A patrol robot's battery goes in and out through its belly, and this part carries it and closes the opening. All positions are from the pack's centre, along and across. The pack weighs 11.5 kg, measures 480 × 160 mm and has M6 threads in its underside at (±200, ±55). The opening is 484 × 164 mm, in a flat belly 543 mm long and 210 mm wide. Four M6 jack screws at (±120, ±92) wind the load up and down, and four M5 screws at (±208, ±92) secure it for driving. A hard bump triples the weight to 340 N. The space round the pack isn't sealed, so water must get out; stones hit the underside. Fifty a year.

Everything this part touches is flat, so a flat plate will do: laser-cut 5052, 3 mm thick and powder-coated against splash and grit.

In a bump each corner carries 85 N from the pack's screw to the belly's, about 38 mm away. Over a strip some 100 mm wide that bends the sheet to about 21 MPa, far below what it stands. The pack itself keeps the middle stiff.

At 520 × 204 mm the plate overlaps the opening by 18 mm at the ends and 20 mm along the sides. That gives both rows of screws a firm rest, and the edge stays inside the belly's outline.

Holes for the M6 screws are 6.6 mm and for the M5 screws 5.5 mm. Two 8 mm drains lie under the gaps at the pack's ends. The edges are broken, since the plate is handled at each change.

The model, in CadQuery:

```python
"""Battery tray, drawn where it sits in the robot: X forward, Z up from the floor.

The pack's centre is at X = -22, Y = 0, and the tray's top face at Z = 168.
"""

import cadquery as cq

CLEAR = {3: 3.4, 4: 4.5, 5: 5.5, 6: 6.6, 8: 9.0}  # ISO 273 medium
SIDES = (-1, 1)  # right, left
TUB_HALF = 105
BELLY_Z = 168
SHEET = 3
BATTERY, BATTERY_X = (480, 160, 108), -22
BATTERY_SCREWS = [(BATTERY_X + 200 * a, 55 * s) for a in SIDES for s in SIDES]
BELLY_SCREWS, JACK_SCREWS = ([(BATTERY_X + x, 92 * s) for x in xs for s in SIDES] for xs in ((-208, 208), (-120, 120)))


def holes(places, d, depth):
    """Holes from each place down its Z."""
    return cq.Workplane("XY", origin=(0, 0, BELLY_Z)).pushPoints(places).circle(d / 2).extrude(-depth)


tray = (
    cq.Workplane("XY", origin=(BATTERY_X, 0, BELLY_Z))
    .rect(BATTERY[0] + 40, 2 * (TUB_HALF - SHEET))
    .extrude(-SHEET)
    .edges("|Z")
    .fillet(8)
)
drains = [(BATTERY_X + a * BATTERY[0] / 2, 0) for a in SIDES]
for spots, d in ((BATTERY_SCREWS + JACK_SCREWS, CLEAR[6]), (BELLY_SCREWS, CLEAR[5]), (drains, 8)):
    tray = tray.cut(holes(spots, d, SHEET))

result = tray
```
